- This part keeps the rod's seal cartridge in the front of an air cylinder. Fitters take it off to change seals.
- Datum: the front face of the cylinder's head, a 63.5 mm square block.
- The cartridge's flange, 34.9 mm across, lies flush with that face. Its 28.55 mm nose stands out 15.9 mm.
- The head has four 5/16-24 threaded holes on a 46.7 mm square, 15.9 mm deep. Stock hex screws are 22.2 mm long, with heads 12.7 mm across flats.
- Air at 17.2 bar pushes the cartridge outward with 763 N, and a spring adds 28 N.
- The cartridge is centred by its own seat and must not be forced sideways.
- Wrench flats on the rod start 17.5 mm from the datum and must stay reachable.
- Dusty hall, 400 a year.

About 790 N on four screws is only 200 N each, so strength hardly matters here. What matters is a flat face and holes that don't fight the cartridge's own seat.

I mill the plate from S355 flat bar, 9.5 mm thick. The 22.2 mm screws then engage 12.7 mm of thread, 1.6 diameters, and the nose still stands 6.35 mm proud.

The 28.85 mm bore clears the nose by 0.15 mm a side and still overlaps the flange all round. The screw holes are 8.5 mm, with 0.3 mm a side, so the nose places the plate and the screws don't drag it across.

At 63.0 mm square, the plate lies 0.25 mm inside the head's edge, more than it can shift sideways on the nose.

The model, in CadQuery:

```python
"""Retainer."""

import cadquery as cq

IN = 25.4

corner_radius = 0.8
edge_break = 0.5
lead_in = 0.5
retainer_square = 2.48 * IN
retainer_length = 3 / 8 * IN
tie_square = 1.84 * IN
screw_hole_d = 8.5
groove_chamfer = 0.3
gland_nose_d = 1.124 * IN
retainer_bore = gland_nose_d + 0.3
tie_places = [(sx * tie_square / 2, sy * tie_square / 2) for sx, sy in ((-1, 1), (-1, -1), (1, -1), (1, 1))]


def rims(part, d):
    """The round edges of diameter d."""
    return part.edges("%CIRCLE").filter(lambda e: abs(2 * e.radius() - d) < 1e-3)


def square_block(side, length):
    return (
        cq.Workplane("XY")
        .rect(side, side)
        .extrude(length)
        .edges("|Z")
        .fillet(corner_radius)
        .faces("|Z")
        .edges()
        .chamfer(edge_break)
    )


retainer = square_block(retainer_square, retainer_length)
retainer = retainer.faces(">Z").workplane(origin=(0, 0, 0)).hole(retainer_bore)
retainer = rims(retainer, retainer_bore).chamfer(lead_in)
retainer = retainer.faces(">Z").workplane(origin=(0, 0, 0)).pushPoints(tie_places).hole(screw_hole_d)
retainer = rims(retainer, screw_hole_d).chamfer(groove_chamfer)

result = retainer
```
